Between the cast head of a wind tunnel support and the sting barrel in front of it, we need a spigot that can be replaced. One is built.

Datum: the head's front face, distances measured forward. The head offers a round boss, 159.94 mm across and 8 mm high, and twelve M16 threads, right through its 32 mm front flange, on a 184 mm circle, at every 30° from 15°. The barrel has a 220 mm socket, 120 mm deep, and closes against the head's face. Six M20 cone-point screws pass inward through its wall 60 mm from that face, at every 60° from 30°. They must pull the barrel home with about 125 kN.

Dead weight bends the joint with 4.9 kN m. The barrel is pushed on horizontally from a hoist.

The spigot is a thick ring of S355, turned and then drilled, because both its fits are round and must share an axis. Outside it is 0.06 mm smaller than the socket, so a barrel on a hoist still goes on. It is 118 mm long, 2 mm short of the socket's floor, which lets the outer faces meet first. A chamfer leads it in.

A recess 10 mm deep fits over the head's boss. Twelve M16 screws bear 92 mm from the face, sunk below the front end. The worst one takes 125 / 12 + 4 × 4.9 / (12 × 0.184) = 19 kN, well within an M16's preload.

The six cone seats lie 59 mm from the face, 1 mm nearer than the screws. The cones therefore press on one flank and draw the barrel home. They fall midway between the M16 holes.

The 140 mm bore saves about 13 kg that would carry little.

The part in CadQuery (millimetres):

```python
"""Head spigot. The origin is on the axis, in the head's front face; z points aft, so the spigot reaches forward to z = -118."""

import cadquery as cq

CLEARANCE = {3: 3.4, 4: 4.5, 5: 5.5, 6: 6.6, 8: 9, 10: 11, 16: 17.5}  # ISO 273, medium
COUNTERBORE = {3: 6.5, 4: 8, 5: 10, 6: 11, 8: 15, 10: 17.5, 16: 25}
BARREL_BORES = (118, 140)
SPIGOTS = (124, 180, 220)
SPIGOT_LENGTH = 118
SPIGOT_PLAY = 0.06
CONE_SCREW = (20, 25)
CONE_SCREWS = 6
CONE_STATION = 60
CONE_DRAW = 1
CONE_PILOT = (6, 14)
REGISTERS, REGISTER_DEPTH, SPIGOT_SCREWS, SPIGOT_SEAT = (40, 160), 10, ((80, 6, 0), (184, 12, 15)), 92  # on the crank and on the head; circle, number and first angle


def turned(*points):
    """A round piece from its half section, as (radius, z), with z along its axis."""
    return cq.Workplane("XZ").polyline(points).close().revolve(360, (0, 0), (0, 1))


def cone_seats(k):
    """The screws bear on one flank of these seats: at 130 N m they draw the joint shut with 125 kN, which keeps the last one closed to 7 kN m against 4.9 of dead weight"""
    mouth, (pilot, depth) = CONE_SCREW[0] / 2 + CONE_DRAW, CONE_PILOT
    seat = (
        cq.Workplane("XZ", origin=(SPIGOTS[k] / 2, 0, CONE_DRAW - CONE_STATION))
        .polyline([(-depth, 0), (-depth, pilot / 2), (pilot / 2 - mouth, pilot / 2), (0, mouth), (0, 0)])
        .close()
        .revolve(360, (0, 0), (1, 0))
    )
    return [seat.rotate((0, 0, 0), (0, 0, 1), 360 * (n + 0.5) / CONE_SCREWS) for n in range(CONE_SCREWS)]


def spigot_line(k):
    """Radius and z of the spigot of joint k, from its face to its end."""
    radius = (SPIGOTS[k] - SPIGOT_PLAY) / 2
    return [(radius, 0), (radius, 4 - SPIGOT_LENGTH), (radius - 1.5, -SPIGOT_LENGTH)]


n = 1
bore = BARREL_BORES[1]
register = REGISTERS[n] / 2
circle, count, start = SPIGOT_SCREWS[n]

spigot = turned(
    *spigot_line(2 * n),
    (bore / 2, -SPIGOT_LENGTH),
    (bore / 2, -REGISTER_DEPTH),
    (register, -REGISTER_DEPTH),
    (register, -1),
    (register + 1, 0),
)
spigot = (
    spigot.faces("<Z")
    .workplane(origin=(0, 0, -SPIGOT_LENGTH))
    .polarArray(circle / 2, start, 360, count)
    .cboreHole(CLEARANCE[16], COUNTERBORE[16], SPIGOT_LENGTH - SPIGOT_SEAT)
)
for seat in cone_seats(2 * n):
    spigot = spigot.cut(seat)

result = spigot
```
